Each of a drone's four booms is a carbon tube, 45 mm outside and 43 inside, that slides into a sleeve on the wing. This part is its inner end; we need 240 a year. Datum: the nose plane on the axis, measured into the boom.

The tube starts at 3 mm, with a notch 6.1 wide and 5.2 deep opposite the locking screw. That M5 screw enters from the side at 12 mm. A 5 mm ball lock pin crosses the wall at 54 mm and grips 10 mm, from a radius of 26.5. It enters on the screw's side on front booms, opposite on rear ones.

A connector, 22 mm across and 16 long, keyed by a flat 1.5 mm deep on the screw's side, faces out from 28 mm, 5 off-axis away from the screw; a 25 mm barrel comes in to meet it. A 4 × 20 mm guide pin sits 6 mm toward the screw and 15 left or right, depending on the wing, 12 mm proud. Twist reaches 2.5 N m, pull 60 N.

Front, rear, left and right booms differ only in where two pins go. So the part has lock-pin holes on both sides and guide-pin holes left and right, and one design serves all four places.

It is a sintered PA12 shell, standing on its nose, 76 mm long with a 1.1 mm wall. Its body of 42.8 mm is bonded into the tube. A 3 mm collar of 44.6 mm, chamfered at the tip, covers the tube's end and leads it into the sleeve. A key, 6 mm wide and 5 long, fits the notch and sets the angle.

Material is added only at the fittings. A boss holds the M5 insert. Others guide the lock pin to its full 10 mm grip, so its balls open behind the wall. At the tube's wall, 22 mm from the axis, 2.5 N m of twist is about 114 N. The connector sits in a keyed holder on a 1.5 mm web; ahead of it the nose is open for the barrel.

CAD program (FreeCAD, mm):

```python
"""Boom ferrule. Bonded into a boom's root, and keyed in its notch. It is the tube's nose, and holds plug, guide pin, lock pin and the thumb screw's insert"""

import FreeCAD as App
import Part
from FreeCAD import Vector

X = Vector(1, 0, 0)
Z = Vector(0, 0, 1)
SIDES = (1, -1)                             # left, right
BOND = 0.2
INSERT = {2.5: 5, 3: 6, 4: 8, 5: 8}         # lengths of the heat-set inserts
KEY = (6, 5)                                # on what is bonded into a tube's end, and in the tube's notch: width and depth
BOOM_D = 45
BOOM_BORE = 43
FAIRING_D = 53
FERRULE_NOSE = 3
FERRULE_LENGTH = 76
FERRULE_WALL = 1.1
BOOM_LOCK_AT, BOOM_PIN_AT, BOOM_PLUG_AT = 12, 54, (-5, 0, 28)   # from the ferrule's nose: thumb screw, lock pin, and the connector's face
LOCK_PIN = (5, 10, 5.8)
GUIDE_PIN, GUIDE_AT = (4, 20), (6, 15, 8)                       # on the outboard side, so that a boom fits only its own wing
DRIVE_PLUG = (22, 16)
PLUG_FLAT = 1.5


def turned(profile):
    """A body about Z from its (radius, z) corners."""
    points = [Vector(r, 0, z) for r, z in profile]
    return Part.Face(Part.makePolygon(points + points[:1])).revolve(Vector(0, 0, 0), Z, 360)


def slab(x, y, z):
    """A block between two values on each axis."""
    return Part.makeBox(*(abs(b - a) for a, b in (x, y, z)), Vector(*(min(v) for v in (x, y, z))))


def about(middle, size):
    return middle - size / 2, middle + size / 2


ALL = (-2500, 2500)


def rod(at, way, d, length):
    return Part.makeCylinder(d / 2, length, Vector(*at), way)


def keyed(d, length, grow=0.0):
    """A connector's body or its seat, from z = 0 along Z: round, with a flat on +X."""
    return rod((0, 0, 0), Z, d + 2 * grow, length).cut(slab((d / 2 - PLUG_FLAT + grow, d), ALL, ALL))


def keyed_seat(at, half):
    """For a connector that lies above a point, with a lead-in, and the way for its leads behind a shoulder."""
    seat = keyed(*half, BOND / 2)
    leads = turned([(0, 0), (half[0] / 2 + 0.6, 0), (half[0] / 2 - 2, 2.6), (half[0] / 2 - 2, half[1] + 20), (0, half[1] + 20)])
    return [seat.translated(Vector(*at)), leads.translated(Vector(*at))]


def bore(at, d, length, lead=0.5):
    """A seat along Z with a lead-in at its mouth."""
    return turned([(0, 0), (d / 2 + lead, 0), (d / 2, lead), (d / 2, length), (0, length)]).translated(Vector(*at))


def insert_hole(at, way, d):
    """For a heat-set insert whose face is at a point and looks along way, with room for the screw's tip below it."""
    return rod(at, way * -1, d + 1, INSERT[d] + 1.5)


BOOM_INSERT = Vector(BOOM_BORE / 2 - 0.5, 0, BOOM_LOCK_AT)
BOOM_PLUG = Vector(*BOOM_PLUG_AT)

nose, body_r, (d, length), (x, y, depth) = BOOM_D / 2 - 0.2, (BOOM_BORE - BOND) / 2, DRIVE_PLUG, GUIDE_AT

room = rod((0, 0, 0), Z, 2 * (body_r - FERRULE_WALL), FERRULE_LENGTH)
room = room.cut([
    rod(BOOM_PLUG, Z, d + 3, length + 1.5),
    rod(BOOM_PLUG + Z * length, Z, 2 * BOOM_D, 1.5),
    rod(BOOM_INSERT + X * 2, X * -1, 11, 12.5),
]).removeSplitter()
room = room.cut([
    *(rod((s * FAIRING_D / 2, 0, BOOM_PIN_AT), X * -s, 11, LOCK_PIN[1]) for s in SIDES),
    *(rod((x, s * (y + 1), 0), Z, 9, depth + 1.5) for s in SIDES),
]).removeSplitter()

ferrule = turned([(0, 0), (nose - 0.8, 0), (nose, 1.5), (nose, FERRULE_NOSE), (body_r, FERRULE_NOSE), (body_r, FERRULE_LENGTH - 1), (body_r - 0.3, FERRULE_LENGTH), (0, FERRULE_LENGTH)])
ferrule = ferrule.fuse(slab((-body_r + 1, 0.1 - nose), about(0, KEY[0]), (FERRULE_NOSE, FERRULE_NOSE + KEY[1]))).removeSplitter()
ferrule = ferrule.cut(room).removeSplitter()
ferrule = ferrule.cut([
    *keyed_seat(BOOM_PLUG, DRIVE_PLUG),
    insert_hole(BOOM_INSERT, X, 5),
    rod(BOOM_INSERT, X, 6, 2),
]).removeSplitter()
ferrule = ferrule.cut([
    *(rod((s * FAIRING_D / 2, 0, BOOM_PIN_AT), X * -s, LOCK_PIN[0] + 0.1, LOCK_PIN[1]) for s in SIDES),
    *(bore((x, s * y, 0), GUIDE_PIN[0] + 0.1, depth, 0.3) for s in SIDES),
]).removeSplitter()

result = ferrule
Part.show(result)
```
